A coiled control cord hangs from the fixed head of a lift down to a moving arm. This part holds its upper end. Datum: the head's upper front edge.

- Head: solid steel block, 80 mm high, front face free for fixing.
- Cord: the coil is 320 mm long when closed and must never close up. At the top of the lift its lower end is 171 mm below the datum and 110 mm ahead of the face; its upper end will hang about 20 mm ahead.
- The cord is held by a bought clamp, 40 mm high, 20 wide and 24 deep, with one central M5 screw. The cord's channel lies 11 mm above that screw. The clamp must not turn.
- Nothing may rise more than 160 mm above the datum.
- Someone may tug the cord with 50 N.
- 20 a year, oil mist.

How high must the cord start? The coil's ends lie 90 mm apart front to back, so 320 mm of coil needs √(320² − 90²) = 307 mm of height, or 136 mm above the edge. I put the clamp's screw at 135 mm and so the cord at 146. The bar ends at 155 mm, inside the limit.

It is a 20 × 12 mm flat bar of S235, 215 mm long. A 2 mm step on its back rests on the head's edge and sets the height. Another on its front, 40 mm high, is a shoulder under the clamp and keeps it from turning on its single screw.

Two M5 screws, 15 and 45 mm below the edge, hold it. A 50 N tug bends the bar at the upper hole with 50 × 161 = 8.1 N m. The section there is 14.5 × 10 mm, so the stress is 33 MPa. The bar is sawn, milled, drilled and tumbled.

CAD program (CadQuery, mm):

```python
"""Cord bracket. Holds the coiled cord so high that it still hangs free at the top of the lift. One step rests on the head, the other keeps the clip from turning."""

import cadquery as cq

CLIP = (40, 24, 20)
BRACKET_W = 20
BRACKET_T = 12
BRACKET_STEP = 2
BRACKET_RISE, BRACKET_LAP, BRACKET_SCREW_ZS = 155, 60, (-15, -45)
BRACKET_END_T, BRACKET_CLIP_Z = BRACKET_T - BRACKET_STEP, BRACKET_RISE - CLIP[0] / 2
CLEARANCE = {3: 3.4, 4: 4.5, 5: 5.5, 6: 6.6, 8: 9, 10: 11, 12: 13.5, 16: 17.5, 20: 22}

BRACKET_SCREWS = [(0, z) for z in BRACKET_SCREW_ZS]
BRACKET_CLIP_SCREW = [(0, BRACKET_CLIP_Z)]

front = -BRACKET_END_T
bracket = (
    cq.Workplane("YZ")
    .polyline([
        (front, -BRACKET_LAP),
        (0, -BRACKET_LAP),
        (0, 0),
        (BRACKET_STEP, 0),
        (BRACKET_STEP, BRACKET_RISE),
        (front + BRACKET_STEP, BRACKET_RISE),
        (front + BRACKET_STEP, BRACKET_RISE - CLIP[0]),
        (front, BRACKET_RISE - CLIP[0]),
    ])
    .close()
    .extrude(BRACKET_W / 2, both=True)
    .copyWorkplane(cq.Workplane("XZ", origin=(0, front, 0)))
    .pushPoints(BRACKET_SCREWS)
    .hole(CLEARANCE[5])
    .copyWorkplane(cq.Workplane("XZ", origin=(0, front, 0)))
    .pushPoints(BRACKET_CLIP_SCREW)
    .hole(5)
)

result = bracket
```
